Inside a servo's aluminium bottom cover, two motor tags and their solder joints sit 1.1 mm above metal with only a thin anodised skin, on up to 8.4 V, and must never touch it under vibration. Distances run from the inner face of the end wall where the lead comes in: a rubber flange covers the first 0.8 mm, the board's motor wires come down at 6.1, the tags lie from 8.4 to 9.6, and the motor's axis is at 13.4 mm. The flat floor is 9.6 mm wide and runs on as a 10.4 mm circle under the motor, whose end is 0.4 mm above it. We need 5,000 a year.

Only 0.4 mm is free under the motor, so the barrier has to be a film. I use self-adhesive PET, 0.1 mm thick, which leaves 0.3 mm there and is ample for 8.4 V. It sticks to the floor, so vibration cannot move it.

The piece is 14.5 × 9.3 mm. It starts 0.15 mm behind the rubber flange, so it does not lift the flange, and ends 2.1 mm past the motor's axis. Wires and tags are thus covered with room to spare. Along the sides it stays 0.15 mm off the walls, so it can be laid in by hand without curling up. The corners have a 2.1 mm radius and lie inside the round floor under the motor. A steel-rule die cuts the outline in one stroke.

The model, in build123d:

```python
"""Insulator, lying on the floor at z = 0.

x runs toward the end wall where the lead comes in: the wall's inner face is at x = 8.3, the motor's axis at x = -5.075."""

from build123d import *

WIDTH = 12
MESHES = [(0.15, 10, 48, 4.275), (0.15, 11, 61, 5.4), (0.3, 8, 28, 5.4), (0.3, 9, 33, 6.3)]
CENTRES = [centres for *_, centres in MESHES]
OUTPUT_X = 5.5
MID_X = OUTPUT_X - CENTRES[3]
MOTOR_X = MID_X - CENTRES[0]
WALL = 0.7
FLOOR_R = 2.1
LEDGE_W = 0.5
BOARD_PLAY = 0.15
FILM_T = 0.1
EXIT_X = 9.1
EXIT_WALL = 0.8
GROMMET_FLANGE_T = 0.8


def floor_outline(inset=0.0, end=EXIT_X - EXIT_WALL):
    """The bottom cover's floor, from the motor to the wall that holds the grommet."""
    start = MOTOR_X - FLOOR_R
    with BuildSketch() as outline:
        with Locations(((start + end) / 2, 0)):
            RectangleRounded(end - start, WIDTH - 2 * (WALL + LEDGE_W + inset), FLOOR_R)
    return outline.sketch


def insulator_outline():
    """Under the motor's tags and the wires; it ends short of the grommet."""
    return floor_outline(BOARD_PLAY, EXIT_X - EXIT_WALL - GROMMET_FLANGE_T - BOARD_PLAY)


outline = insulator_outline()
with BuildPart() as film:
    extrude(outline, amount=FILM_T, dir=(0, 0, 1))

result = film.part
```
